The bezel is the surround of a pipette's display and of the mode dial above it. Users see it all day and wipe it with 70% ethanol. Take the display's centre as origin, v up the panel, w out of it, with w 0 on the crest of the panel, which is crowned across to a radius of 120 mm.

It lies in a recess of the top cover, 27.6 mm wide and 3 mm deep, that starts at v −28.8 and runs out over the handle's top end. The recess's floor is 1.6 mm thick; behind it about 5 mm is free, except for the display (30 × 40 mm), the dial's encoder and four screw bosses, 4.8 mm across, at x ±10, v 25 and at x ±12, v 36. A clear window, 27.4 × 34 mm with its flat underside at w −1.85, has to sit in the bezel flush with the crown. The dial's hub, 6.6 mm across, passes through at v 29.3.

It must not lift or rattle, and nobody needs to remove it. We need 6,000 a year.

Nobody takes the bezel off, so it needs no screws, and screw heads would spoil the face. Four 2 mm pegs pass through the cover's floor and are melted over behind it into heads 3.6 mm across and 1 mm high. They stand at x ±10.5, v −24.5 and 30.5, clear of the display, and the upper heads clear the screw bosses by 1.3 mm.

Polycarbonate suits this: it melts over cleanly, takes silver paint and glues well to the window. The part is moulded and parted at its flat underside, so no parting line shows on the face.

The body fills the recess with 0.1 mm clear a side, and its top follows the crown. The window lies across the full width, on a ledge 1.3 mm wide and 1.15 mm thick round an opening of 24.8 × 31.4 mm. The ledge gives room for glue and hides the display's edge. A 7.1 mm hole lets the dial's hub turn freely.

The model, in CadQuery:

```python
"""Bezel. Four pegs pass through the top cover and are heat-staked under it.

The display's centre, the brief's origin, lies at y 17 here: y = v + 17, z = w.
"""

import cadquery as cq

DRAFT = 0.6
PLAY = 0.2
EDGE_R = 2.8
CROWN_R = 120
BEZEL_X, BEZEL_V, BEZEL_W, TRAY_W = 13.7, -11.7, -3, -4.6
WINDOW_V, WINDOW_L, WINDOW_W, LEDGE = 17, 34, -1.85, 1.3
PEG_D, STAKE_D, STAKE_H = 2, 3.6, 1
BEZEL_PEGS = [(x, v) for x in (-10.5, 10.5) for v in (-7.5, 47.5)]
DIAL_V = 46.3
DIAL_HUB = 6.6


def posts(places, d, start, end, taper=DRAFT):
    """Round posts or holes, d across at start, that narrow toward end."""
    return (
        cq.Workplane("XY", origin=(0, 0, start))
        .pushPoints(places)
        .circle(d / 2)
        .extrude(end - start, taper=taper)
    )


def blocks(places, size, start, end, taper=DRAFT):
    """Rectangular ribs or pockets, of that size at start, that narrow toward end."""
    return (
        cq.Workplane("XY", origin=(0, 0, start))
        .pushPoints(places)
        .rect(*size)
        .extrude(end - start, taper=taper)
    )


def handle():
    """The top of the handle around the display: a crowned face with a rounded far end."""
    crown = cq.Workplane("XZ", origin=(0, -30, -CROWN_R)).circle(CROWN_R).extrude(-120)
    return (
        cq.Workplane("YZ")
        .moveTo(-20, 4)
        .lineTo(56.5, 4)
        .threePointArc((62.5, -14), (64, -42))
        .lineTo(-20, -42)
        .close()
        .extrude(18, both=True)
        .intersect(crown)
        .edges(cq.selectors.NearestToPointSelector((0, 58, 0)))
        .fillet(EDGE_R)
    )


staked = True
end = STAKE_D if staked else PEG_D

bezel = (
    blocks([(0, BEZEL_V + 40)], (2 * BEZEL_X, 80), BEZEL_W, 1)
    .intersect(handle())
    .cut(blocks([(0, WINDOW_V)], (3 * BEZEL_X, WINDOW_L + PLAY), 1, WINDOW_W))
    .cut(blocks([(0, WINDOW_V)], (2 * (BEZEL_X - LEDGE), WINDOW_L - 2 * LEDGE), WINDOW_W, BEZEL_W))
    .cut(posts([(0, DIAL_V)], DIAL_HUB + 0.5, 1, BEZEL_W))
    .union(posts(BEZEL_PEGS, PEG_D, BEZEL_W, TRAY_W, taper=0))
    .union(posts(BEZEL_PEGS, end, TRAY_W, TRAY_W - STAKE_H * (STAKE_D / end)**2))
)

result = bezel
```
